A clock's hour tube has to turn a parking disc's dial through a friction joint, and this piece links the two. Take the dial's back as datum. The tube, 5.0 mm across with a 3.6 mm bore, ends 1.3 mm behind it; inside turns a 3.5 mm minute tube that must not be pinched and runs on to 0.9 mm in front. The clock's collar begins 3.8 mm behind, and the hole round the tube is 10 mm wide. The dial is 1.1 mm thick with a 7.2 mm bore, and a fixed face lies 1.7 mm in front of the datum. Three spring fingers press forwards with 1.3 N in all, 5.5 mm from the axis and 0.8 mm behind the datum; their toes reach in to 4.4 mm. The joint slips at about 3 N mm, so the grip on the tube must stay above that after summers at 70 °C. The hub also sets the dial's height. Quantity: 100,000 a year.

The friction joint wants a smooth, slippery partner for steel and ABS, and the seat must grip a thin tube: acetal, injection moulded in two halves without undercuts.

A 7 mm spigot, 1 mm long, centres the dial. The 13 mm flange behind it is 0.8 mm thick, so the dial rubs on one face and the fingers on the other.

The neck runs back 3.4 mm, 0.4 mm short of the collar. Its bore steps from 5.4 mm to 4 mm at 1.3 mm, and this shoulder meets the tube's end and sets the dial's height. The 4 mm bore clears the minute tube by 0.25 mm all round.

A plain tight bore would squeeze the hour tube on to the minute tube. Eight small ribs, 4.9 mm across their crests, grip it instead and crush locally. Their hold is estimated at 13 N mm once relaxed by heat, to be tested. A 45° lead-in starts the tube, and the wall behind the ribs is 0.8 mm.

The model, in OpenSCAD:

```openscad
// Hub.

$fn = 96;

FACE_T = 2;
WALL = 1.5;
PANEL_Z = 4.5;
ROOT_R = 0.3; // where the neck meets the flange and the crush ribs meet the bore
HOUR_D = 5;
HOUR_L = 3.5;
CARRIER_Z = PANEL_Z + WALL;
REST_H = 1;
MOVE_Z = CARRIER_Z + WALL + REST_H;
DIAL_T = 1.1;
DIAL_GAP = 0.6;
DIAL_Z = FACE_T + DIAL_GAP;
HUB_D = 7;
SPIGOT_L = 1;
FLANGE_D = 13;
FLANGE_T = 0.8;
HUB_Z = DIAL_Z + DIAL_T; // the flange lies on the dial's back
SHOULDER_H = MOVE_Z - HOUR_L - HUB_Z; // the hub is pressed on until this meets the hour tube's end
GRIP_L = 2.1;
HUB_TIGHT = 0.1;
HUB_BORE = 4;
GRIP_BORE = 5.4;
GRIP_RIBS = 8;
GRIP_RIB_D = 0.6; // crush ribs grip the thin hour tube without closing it on the minute tube

top = SHOULDER_H + GRIP_L;
eps = 0.01;

module body() {
    rotate_extrude()
        polygon(concat(
            [
                [0, -SPIGOT_L],
                [HUB_D / 2, -SPIGOT_L],
                [HUB_D / 2, 0],
                [FLANGE_D / 2, 0],
                [FLANGE_D / 2, FLANGE_T]
            ],
            [for (a = [270:-7.5:180])
                [HUB_D / 2 + ROOT_R + ROOT_R * cos(a), FLANGE_T + ROOT_R + ROOT_R * sin(a)]],
            [
                [HUB_D / 2, top],
                [0, top]
            ]
        ));
}

module grip() {
    offset(r = ROOT_R)
        offset(delta = -ROOT_R)
            difference() {
                circle(d = GRIP_BORE);
                for (i = [0:GRIP_RIBS - 1])
                    rotate(i * 360 / GRIP_RIBS)
                        translate([(HOUR_D - HUB_TIGHT + GRIP_RIB_D) / 2, 0])
                            circle(d = GRIP_RIB_D);
            }
}

module hub() {
    difference() {
        body();

        // Ribbed press seat for a 5 mm hour tube, with a lead-in, down to a shoulder; the minute tube runs clear below it
        translate([0, 0, SHOULDER_H])
            linear_extrude(GRIP_L + eps)
                grip();
        translate([0, 0, top - GRIP_BORE / 2])
            cylinder(h = GRIP_BORE / 2 + eps, r1 = 0, r2 = GRIP_BORE / 2 + eps);
        translate([0, 0, -SPIGOT_L - eps])
            cylinder(h = SPIGOT_L + top + 2 * eps, d = HUB_BORE);
    }
}

hub();
```
